A loose frosted glass cover, 210 mm square and 2 mm thick, is held by two clamps at the middles of opposite edges. Each clamp reaches 8 mm in from the edge and is 40 mm long. One jaw is rubber-faced, but the other is bare steel and would mark the glass. Put something between steel and glass that stays on the cover when it is taken out and washed in isopropyl alcohol. The clamps close on 2 to 2.5 mm in all. Two per cover, 400 a year.

Only 0.5 mm is free in the clamp beside the glass, so the pad is a film and not a rubber strip. White self-adhesive polyester film, 0.2 mm thick, brings the total to 2.2 mm. Polyester stands isopropyl alcohol; whether the adhesive outlasts repeated washing has to be tested.

It is a plain rectangle, 45 x 10 mm. That is 2.5 mm longer than the jaw at each end and 2 mm deeper, so the steel still lands on film when the cover is put in slightly off centre. The outer long side lines up with the edge of the glass, which makes it easy to place by hand.

The pads are laser-cut from the roll.

The part in OpenSCAD (millimetres):

```openscad
// Clamp pad.

$fn = 96;

pad_w = 10;
pad_l = 45;   // for the host's clamps
pad_t = 0.2;

module pad() {
    linear_extrude(pad_t)
        square([pad_w, pad_l], center = true);
}

pad();
```
